Two neighbouring AA cells in a toy's battery bay, one plus up and one minus up, must be joined in series at their ends; the joint carries 0.55 A with peaks of 1.8 A. The cells' axes are 14.8 mm apart and 7.2 mm above a plastic floor 1.2 mm thick, with a slot 3.14 by 0.65 mm under each axis, and an end wall 13.9 mm high stands behind. The minus pole is met by a soldered spring 5.5 mm across, the plus pole by its pip of 5.1 mm; a plastic rib on the pip's outer side begins 3.55 mm from its axis. No lead is attached, and a year's toys take 200,000.

The shortest path between two poles is a straight plate, so this is one flat blank of 0.5 mm DC01 steel, stamped, and nickel plated for soldering and against rust.

It is 21.2 mm wide: the 14.8 mm between the axes plus 3.2 mm at each end. That carries the 5.5 mm spring on one side and clears the rib by 0.35 mm on the other. The shape is symmetrical, so the same piece fits whichever cell has its plus pole there. At 12.5 mm high it covers both poles and stays below the end wall, which takes the springs' push.

Two legs, 3 mm wide, pass through the floor's slots and keep the plate from turning. They are 3.6 mm long. With no lead to solder, the 2.4 mm behind the floor only has to hold the staked lugs, which stand 0.5 mm out of each edge and lock the plate in place.

The model, in build123d:

```python
"""Bridge contact."""

import math
from functools import cache
from build123d import *

WALL = 1.2
CELL_L = 50.3
CELL_PITCH = 14.8
BAY_LOW = 94
CONTACT_T = 0.5
CONTACT_H = 12.5
CONTACT_LEG = 3
BRIDGE_LEG = 3.6
CONTACT_W = 6.4
CELL_SPRING = (5.5, 0.5, 4.5, 8.5)  # outside, wire, fitted and free length
BAY_TOP = BAY_LOW + CELL_L + CELL_SPRING[2] + 2 * CONTACT_T


def outline(points, grow=0.0):
    """A closed wire through corners (u, v) or (u, v, radius), moved outward by grow."""
    corners = [Vector(p[0], p[1]) for p in points]
    around = lambda items: zip(items[-1:] + items[:-1], items, items[1:] + items[:1])
    sense = math.copysign(1, sum(b.cross(c).Z for _, b, c in around(corners)))
    out = lambda a, b: (b - a).normalized().cross(Vector(0, 0, sense))
    moved = [b + (out(a, b) + out(b, c)) * (grow / (1 + out(a, b).dot(out(b, c)))) for a, b, c in around(corners)]
    bends = []
    for p, (a, b, c) in zip(points, around(moved)):
        if len(p) < 3:
            bends.append([b])
            continue
        back, on = (a - b).normalized(), (c - b).normalized()
        half = math.acos(back.dot(on)) / 2
        leg = min(p[2] / math.tan(half), 0.47 * (a - b).length, 0.47 * (c - b).length)
        bends.append([b + back * leg, b + (back + on).normalized() * (leg * (1 - math.sin(half)) / math.cos(half)), b + on * leg])
    edges = []
    for _, bend, following in around(bends):
        if len(bend) == 3:
            edges.append(Edge.make_three_point_arc(*bend))
        edges.append(Edge.make_line(bend[-1], following[0]))
    return Wire(edges)


def flipped(points):
    return [(-p[0], *p[1:]) for p in points]


def contact_places():
    """Each contact's x, the z of its lower face, and its legs' x: the cells stand plus up, down, up from the right."""
    return [(CELL_PITCH, BAY_TOP - CONTACT_T, (0,)), (-CELL_PITCH, BAY_LOW, (0,)), (-CELL_PITCH / 2, BAY_TOP - CONTACT_T, (-CELL_PITCH / 2, CELL_PITCH / 2)), (CELL_PITCH / 2, BAY_LOW, (-CELL_PITCH / 2, CELL_PITCH / 2))]


def contact_outline(legs, leg_length, staked):
    """A plate for one cell or two; y runs up from the bay's floor. Its legs are pushed through the floor, and a lug is staked out of each edge behind it."""
    half, w, under = legs[-1] + CONTACT_W / 2, CONTACT_LEG / 2, -WALL - 0.05
    lug = [(w, under), (w + 0.5, under), (w, under - 0.7), (w - 0.5, under - 1.05), (w, under - 1.4)] if staked else []
    edge = [(w, 0), *lug, (w, -leg_length, 0.6)]
    foot = [(x + u, *rest) for x in legs for u, *rest in flipped(edge) + edge[::-1]]
    return [(-half, 0, 0.6), *foot, (half, 0, 0.6), (half, CONTACT_H, 1.5), (-half, CONTACT_H, 1.5)]


def contact(legs, leg_length, staked=True):
    with BuildPart() as plate:
        with BuildSketch():
            add(Face(outline(contact_outline(legs, leg_length, staked))))
        extrude(amount=CONTACT_T)
    return plate.part


@cache
def make_bridge_contact():
    return contact(contact_places()[2][2], BRIDGE_LEG)


result = make_bridge_contact()
```
